This lid permanently closes a drone's slide-in battery pack; 60,000 a year. Datum: the case's rim, z = 0 upward; y = 0 at the end that enters first; x = 0 in the middle.

- ABS case: 36.8 x 100 mm outside, 1.5 mm corners, 0.9 mm walls.
- The bay's ceiling is at z = 1.1 as far as y = 91. Beyond that the pack stands outside, and fingers pull it there.
- Cell: top at z = −1.1, underside at −12.5, rear end at y = 89.6.
- Below it, a 14 mm wide latch tongue hinges at y = 72. Its upper face is at z = −14 behind the cell. It must lift 3.8° to release, but touches the cell at 4.9°. The lid must stop it in between.
- A charger near x = 7, y = 9.5 needs air.
- The lid must find its own place on the case during joining.

Only 1.1 mm is free above the rim, so the lid is a 0.9 mm plate, which leaves 0.2 mm: 0.08 mm for the weld's film and 0.12 mm for sliding. Its leading top edge is bevelled 0.4 mm over 1.5 mm so that it does not catch on the ceiling.

ABS matches the case, so the two can be welded ultrasonically without screws. Injection moulding adds the details at no extra step. Four tabs, 0.5 mm deep, sit 0.1 mm inside the case's walls to locate the lid for welding.

The joint rests on three details:

- The tabs' ends are rounded to 0.45 mm, and clear the case's 0.6 mm inner corners by 0.08 mm. Square ends would overlap those corners by 0.1 mm, and the lid would not seat.
- The tabs stand in all four corners. A single tab in the middle of the rear end would not hold the lid sideways: its tail could swing about 1 mm either way.
- The weld needs a ridge to melt, which a flat plate lacks. One runs under the plate, 0.25 mm high and 0.5 mm wide, along the middle of the case's rim. The tabs reach 0.25 mm deeper, so they find the case first. The ridge is left out over the rim's two gaps for connectors: the middle 14 mm of the front end, and y = 4 to 15 on the +x side. Its section of 0.073 mm² melts to a film about 0.08 mm thick on the 0.9 mm rim, which raises the lid by as much.

A rib 12 mm wide hangs down 12.6 mm just behind the cell. It meets the tongue at 4.3°, or at 4.5° with the lid raised by the weld's film, past release and short of the cell. It is 0.9 mm thick at its tip and thickens toward the plate for draft.

Three slots of 1.4 x 6 mm let warm air out over the charger. Three ribs, 0.6 mm high, give fingers a hold on the part that stays outside the bay.

CAD program (build123d, mm):

```python
"""Battery lid. The origin is the drone's: the brief's datum lies at y = -20, z = 43.5, with the same axes."""

import math
from functools import cache
from build123d import *

DRAFT, FINE_DRAFT = 1.0, 0.6  # degrees, on outer walls and on ribs and bores
LEAD_IN = 0.3
TAIL_Y = 71
PACK_X, PACK_Y, PACK_Z, PACK_WALL = 18.4, (-20, TAIL_Y + 9), (28.2, 44.4), 0.9  # its end stands out of the tail as a grip
PACK_KEEL = 8.9
LID_NOSE = (1.5, 0.4)
GRIP_Y, GRIP = (73.4, 75.4, 77.4), (0.9, 0.6)  # ribs on the pack's end: width and height
CELL = (34, 70, 11.4)
CELL_Y = 34.6
LATCH_X = 7
LATCH_Y = (52, 77.6)
LATCH_T = (2.3, 1.3)
LATCH_LIFT = 4.3
PACK_VENTS, PACK_VENT, PACK_VENT_X = 3, (1.4, 6, 2.6), 13.4  # slots over the charger: width, length, pitch
USB_Y = -10.5
WELD_RIDGE, RIDGE_SLOPE = (0.5, 0.25), 40  # width at its root and height; degrees from upright, which leave a blunt crest
SUB = Mode.SUBTRACT


def tan(degrees):
    return math.tan(math.radians(degrees))


def rect(x0, x1, y0, y1, radius=0):
    return [(x0, y0, radius), (x1, y0, radius), (x1, y1, radius), (x0, y1, radius)]


def centred(x, y, width, height, radius=0):
    return rect(x - width / 2, x + width / 2, y - height / 2, y + height / 2, radius)


def both(half):
    """Corners or places on the +x side, followed by their mirror images."""
    return [*half, *((-c[0], *c[1:]) for c in reversed(half) if c[0])]


def level(axis, at):
    """The sketch plane across an axis: its coordinates are (x, y), (x, z) or (y, z)."""
    return {"z": Plane.XY.offset(at), "y": Plane.XZ.offset(-at), "x": Plane.YZ.offset(at)}[axis]


def outline(corners, at, axis="z", inset=0.0):
    """A closed outline through corners (a, b, radius), moved in by inset."""
    points = [Vector(*c[:2]) for c in corners]
    hand = math.copysign(1, sum(p.cross(q).Z for p, q in zip(points, points[1:] + points[:1])))
    bends = []
    for k, corner in enumerate(corners):
        u, v = (points[k] - points[k - 1]).normalized(), (points[(k + 1) % len(points)] - points[k]).normalized()
        turn = math.atan2(u.cross(v).Z, u.dot(v))
        left = Vector(-u.Y - v.Y, u.X + v.X).normalized()
        tip = points[k] + left * (hand * inset / math.cos(turn / 2))
        radius = max(corner[2] - inset * hand * math.copysign(1, turn), 0.2) if corner[2:] and corner[2] else 0
        reach = radius * abs(math.tan(turn / 2))
        bends.append((tip - u * reach, tip + left * math.copysign(radius / math.cos(turn / 2) - radius, turn), tip + v * reach))
    edges = []
    for bend, following in zip(bends, bends[1:] + bends[:1]):
        if (bend[2] - bend[0]).length > 1e-6:
            edges.append(Edge.make_three_point_arc(*bend))
        if (following[0] - bend[2]).length > 1e-6:
            edges.append(Edge.make_line(bend[2], following[0]))
    return level(axis, at) * Wire(edges)


def blend(*sections, ruled=True, mode=Mode.ADD):
    """Feature: a loft through outlines."""
    add(Solid.make_loft(list(sections), ruled), mode=mode)


def pad(corners, start, end, draft=0.0, axis="z", inset=0.0, mode=Mode.ADD):
    """Feature: an outline extruded from start to end, narrowing by the draft."""
    first = outline(corners, start, axis, inset)
    if draft:
        blend(first, outline(corners, end, axis, inset + abs(end - start) * tan(draft)), mode=mode)
    else:
        add(Solid.extrude(Face(first), level(axis, end).origin - level(axis, start).origin), mode=mode)


def vent_rows(places, count, size, start, end):
    """A row of vent slots along y at each place; size is their width, length and pitch."""
    width, length, pitch = size
    with BuildSketch(Plane.XY.offset(start), mode=Mode.PRIVATE) as rows:
        with Locations(*places), GridLocations(pitch, 0, count, 1):
            SlotOverall(length, width, rotation=90)
    return [Solid.extrude(face, (0, 0, end - start)) for face in rows.sketch.faces()]


PACK_RIM = PACK_Z[1] - PACK_WALL
PACK_PLAN = rect(-PACK_X, PACK_X, *PACK_Y, 1.5)
RIM_GAPS = (centred(0, PACK_Y[0], 14, 2), centred(PACK_X, USB_Y, 2, 11))  # where connectors interrupt the case's rim
CELL_BACK = CELL_Y + CELL[1] / 2


@cache
def make_battery_lid():
    with BuildPart() as lid:
        pad(PACK_PLAN, PACK_RIM, PACK_Z[1], DRAFT)
        width, height = WELD_RIDGE  # it runs along the middle of the case's rim, and melts in the weld
        pad(PACK_PLAN, PACK_RIM, PACK_RIM - height, RIDGE_SLOPE, inset=(PACK_WALL - width) / 2)
        pad(PACK_PLAN, PACK_RIM, PACK_RIM - height, -RIDGE_SLOPE, inset=(PACK_WALL + width) / 2, mode=SUB)
        for gap in RIM_GAPS:
            pad(gap, PACK_RIM, PACK_RIM - height, mode=SUB)
        length, rise = LID_NOSE
        pad([(PACK_Y[0], PACK_Z[1] - rise), (PACK_Y[0] + length, PACK_Z[1]), (PACK_Y[0], PACK_Z[1])], -PACK_X, PACK_X, axis="x", mode=SUB)
        for y in GRIP_Y:
            pad(centred(0, y, 2 * PACK_KEEL, GRIP[0] + 0.3), PACK_Z[1], PACK_Z[1] + GRIP[1], 15)
        for x, y in both([(PACK_X - PACK_WALL - 2, y) for y in (PACK_Y[0] + PACK_WALL + 0.55, PACK_Y[1] - PACK_WALL - 0.55)]):  # locating tabs, round-ended to clear the case's inner corners
            pad(centred(x, y, 3.8, PACK_WALL, PACK_WALL / 2), PACK_RIM, PACK_RIM - 0.5)
        back = CELL_BACK + LEAD_IN + PACK_WALL  # this rib stands behind the cell, and stops the latch short of it
        stop = PACK_Z[0] + LATCH_T[1] + (back - LATCH_Y[0]) * tan(LATCH_LIFT)
        pad(rect(1 - LATCH_X, LATCH_X - 1, back - PACK_WALL, back), stop, PACK_RIM, -FINE_DRAFT)
        add(vent_rows([(PACK_VENT_X / 2, USB_Y)], PACK_VENTS, PACK_VENT, PACK_RIM, PACK_Z[1]), mode=SUB)
    return lid.part


result = make_battery_lid()
```
